A short roller conveyor brings cartons to a robot. Design its side rail; two face each other, 240 a year. Datums are the conveyor's centreline, its mid-length and the floor.

- Ten roller axles, 384 mm long, end against the rails' inner faces. They are held by M8 screws from outside, at 100 mm pitch, 647 high.
- Cartons up to 375 mm wide run between the rails, on rollers whose tops are at 672.
- Leg tubes, 40 mm square, end at 585 high, 205 out and 465 each way from the middle. The rail is welded on top.
- A flat lane guide lies on the rail's top, at 695 high, and is clamped by M6 screws 211 out and 300 each way.
- Threaded blocks, 22 × 104 × 20, are welded into the ends, 500 from the middle, for a stop plate.

Someone may lean on it with 1 kN.

The rail needs a flat inner face, a flat top and a foot for the legs. That is a channel with both flanges turned outward, so nothing sticks into the cartons' lane. I cut it from 3 mm S235 and bend it to 110 × 32 mm, 1,000 mm long. It is powder-coated only after the legs and end blocks are welded on, because powder burns under a weld, gives off fumes and leaves pores in it.

The inner faces stand 384 mm apart, the length of the axles, so the screws clamp the rails onto them. The largest carton has 9 mm to spare.

The ten 9 mm holes lie 7 mm above mid-height, where bending stress is low. Each flange reaches 224 mm from the centreline: the lower covers most of the leg tube, and the upper takes the guide's two 6.6 mm holes. The 104 mm between flanges holds the end blocks.

A 1 kN lean midway between legs gives 1,000 × 0.93 / 4 = 233 N m, about 15 MPa. The long edges are ground by hand.

The model, in build123d:

```python
"""Conveyor rail."""

from dataclasses import dataclass
from build123d import *

PITCH = {3: 0.5, 4: 0.7, 5: 0.8, 6: 1, 8: 1.25, 12: 1.75, 16: 2}
CLEAR = {3: 3.4, 4: 4.5, 5: 5.5, 6: 6.6, 8: 9, 12: 13.5, 16: 17.5}
SHEET = 2
CONVEYOR_L = 1000
CONVEYOR_W = 390
CHANNEL = (110, 32, 3)
CONVEYOR_TOP = 695
ROLLERS = 10
ROLLER_PITCH = 100
ROLLER_Z = 647
AXLE_L = CONVEYOR_W - 2 * CHANNEL[2]
CONVEYOR_OUT = CONVEYOR_W / 2 - CHANNEL[2] + CHANNEL[1]
(GUIDE_W, GUIDE_T), GUIDE_START, GUIDE_FLARE, GUIDE_SLOT, GUIDE_YS = (30, 4), -390, (35, 120), (18, 100), (-300, 300)
GUIDE_SCREW_X = CONVEYOR_OUT - 13
DOWN = (Align.CENTER, Align.CENTER, Align.MAX)
X = Vector(1, 0, 0)
Z = Vector(0, 0, 1)


def folded(points, plane, t=SHEET):
    """Section of a bent sheet: its outer face runs through the points, and the metal lies to their left."""
    corners = [Vector(p) for p in points]
    normals = [Z.cross((b - a).normalized()) for a, b in zip(corners, corners[1:])]
    inner = [p + (m + n) * (t / (1 + m.dot(n))) for p, m, n in zip(corners, normals[:1] + normals, normals + normals[-1:])]
    with BuildSketch(plane) as sketch:
        Polygon(*[(p.X, p.Y) for p in corners + inner[::-1]], align=None)
        for side, radius in ((corners, 2 * t), (inner, t)):
            for p in side[1:-1]:
                fillet(sketch.vertices().sort_by_distance(p)[0], radius)
    return sketch.sketch


@dataclass
class Holes:
    """Like holes, each with its mouth and direction."""
    places: list
    d: float
    depth: float
    tap: float = 0
    tap_depth: float = 0
    countersink: float = 0
    ream: float = 0
    pitch: float = 0

    def seats(self, sunk=0):
        return [Location(Plane(at + way * sunk, z_dir=-way)) for at, way in self.places]

    def threads(self):
        return [{"male": False, "d": self.tap, "pitch": PITCH[self.tap], "from": at, "to": at + way * self.tap_depth} for at, way in self.places]


def plain(places, m, depth):
    return Holes(places, CLEAR[m], depth + 0.5)


def drill(*patterns):
    for holes in patterns:
        with Locations(*holes.seats()):
            Cylinder((holes.ream or holes.d) / 2, holes.depth, align=DOWN, mode=Mode.SUBTRACT)
            if holes.tap:
                Cylinder(holes.tap / 2, holes.tap_depth, align=DOWN, mode=Mode.SUBTRACT)
            if holes.countersink:
                Cone(1, holes.countersink / 2, holes.countersink / 2 - 1, align=DOWN, mode=Mode.SUBTRACT)


ROLLER_YS = [(k - (ROLLERS - 1) / 2) * ROLLER_PITCH for k in range(ROLLERS)]

web, low = AXLE_L / 2, CONVEYOR_TOP - CHANNEL[0]
with BuildPart() as rail:
    extrude(folded([(CONVEYOR_OUT, CONVEYOR_TOP), (web, CONVEYOR_TOP), (web, low), (CONVEYOR_OUT, low)], Plane.XZ, CHANNEL[2]), amount=CONVEYOR_L / 2, both=True)
    drill(plain([(Vector(web, y, ROLLER_Z), X) for y in ROLLER_YS], 8, CHANNEL[2]), plain([(Vector(GUIDE_SCREW_X, y, CONVEYOR_TOP), -Z) for y in GUIDE_YS], 6, CHANNEL[2]))

result = rail.part
```
